Under the cutting and welding tables of a foil winding machine, this cover keeps scraps and dust off the front bed's guide rails and the slides that travel on them, between two side plates 1,310 mm apart. Distances run from the winding axis and heights from the floor: the rails and slides lie between 667 and 772 mm, the slides' tops pass at 977 mm, and a guide bar for the layer paper, 820 mm from the axis, has its underside at 1,080 mm. A 25 mm square steel ledge along each side plate, from 730 to 1,060 mm, offers its top at 1,062 mm; the cover carries nothing but its own weight and what falls on it, and eight are made a year.

This is a plain cover, so it is one piece of 3 mm DC01 sheet, laser-cut and bent once. At eight a year that needs no tool of its own. It is welded to the ledges.

It is 1,308 mm wide, which leaves 1 mm to each side plate. It lies flat from 1,060 to 625 mm from the axis and then slopes down by 18 mm to end at 575 mm. That carries it 92 mm past the front of the slides, and the bend stiffens the front edge, which has no ledge under it.

The thickness keeps the sag small. Taken as a flat strip free to turn at its ends, 5wL⁴/384EI gives 16 mm under its own weight over the 1,260 mm between the ledges, and the welds reduce that. The slides pass 85 mm below. A 2 mm sheet would sag more than twice as far. On top, 15 mm stay free under the paper's guide bar.

CAD program (OpenSCAD, mm):

```openscad
// Apron.

$fn = 96;

INSIDE = 655;
APRON_XS = [575, 1060];
APRON_Z = 1062;
LIP = [50, 18];  // run and drop of the bent front edge
THICKNESS = 3;
BEND_RADIUS = 3;  // inside the bend


function arc(centre, radius, from, to) =
    let (steps = ceil($fn * abs(to - from) / 360))
    [for (k = [0 : steps]) let (a = from + (to - from) * k / steps)
        centre + radius * [cos(a), sin(a)]];


// The section of a bent sheet: the lower face runs up the lip and then level, and the metal lies above it.
module folded() {
    bend = atan2(LIP[1], LIP[0]);
    front = [APRON_XS[0], APRON_Z - LIP[1]];
    centre = [APRON_XS[0] + LIP[0] + BEND_RADIUS * tan(bend / 2), APRON_Z - BEND_RADIUS];

    polygon(concat(
        [front],
        arc(centre, BEND_RADIUS, 90 + bend, 90),
        [[APRON_XS[1], APRON_Z], [APRON_XS[1], APRON_Z + THICKNESS]],
        arc(centre, BEND_RADIUS + THICKNESS, 90, 90 + bend),
        [front + THICKNESS * [-sin(bend), cos(bend)]]
    ));
}


rotate([90, 0, 0])
    linear_extrude(height = 2 * (INSIDE - 1), center = true)
        folded();
```
